- Job: stiffens the side of a driverless carrier's base plate where it sticks out past the main rib, and locates the lower edge of the side panel.
- Datum: the rib's outer face and the plate's top face.
- Base plate: 8 mm steel, ending 222.5 mm out from the rib.
- Side panel: its bracket rests 25 mm above the plate. It has a 12 × 6 slot, long way along the vehicle, centred 202.5 mm out, and drops over a 5 mm spring pin 20 long that stands 9 mm proud.
- Room: a swinging arm, 157.5 to 177.5 mm out from the rib, comes down to 30 mm above the plate. The pin stands outside it.
- Load: 0.9 kN downward about 200 mm out, when somebody sits on the body.
- Dry indoor use, painted with the chassis. 1,200 a year.

This is a short cantilever with one locating hole, so a length of 25 × 15 flat bar in S235 does it, sawn, drilled and welded to rib and plate.

The bar stands on edge. Its 25 mm height is what the panel's bracket rests on, and it leaves 5 mm under the swinging arm. Bending is 0.9 kN × 202.5 mm = 182 N m. On the bar alone, 15 × 25² / 6 = 1,560 mm³, that is 117 MPa, half the yield, and the plate welded under it helps.

At 220 mm long it ends 2.5 mm inside the plate's edge and runs 17.5 mm past the pin. The 5 mm hole is blind, 12 mm deep plus the drill's point, for the 11 mm of pin that goes in. It leaves 5 mm of steel on either side, enough for a driven spring pin.

The model, in build123d:

```python
"""Outrigger.

The origin is the middle of the bar, with Y out from the rib and Z up. RIB_Y (the rib's middle) and SIDE_RAIL_Y (the pin) count from the vehicle's middle.
"""

from build123d import *

PIN_D = 5
PIN_IN = 11
RIB_Y = 170
RIB_T = 15
RIB_OUT = RIB_Y + RIB_T / 2
OUTRIGGER = (15, 220, 25)
SIDE_RAIL_Y = 380
HIGH = (Align.CENTER, Align.CENTER, Align.MAX)
CUT = Mode.SUBTRACT


def bores(points, d, z, depth):
    """Holes down from the height z in the part that is open."""
    with Locations(*[(x, y, z) for x, y in points]):
        Cylinder(d / 2, depth, align=HIGH, mode=CUT)


def pin_holes(points, z):
    """Blind holes for spring pins, with the drill's point."""
    bores(points, PIN_D, z, PIN_IN + 1)
    with Locations(*[(x, y, z - PIN_IN - 1) for x, y in points]):
        Cone(0, PIN_D / 2, 0.3 * PIN_D, align=HIGH, mode=CUT)


with BuildPart() as part:
    Box(*OUTRIGGER)
    pin_holes([(0, SIDE_RAIL_Y - RIB_OUT - OUTRIGGER[1] / 2)], OUTRIGGER[2] / 2)

result = part.part
```
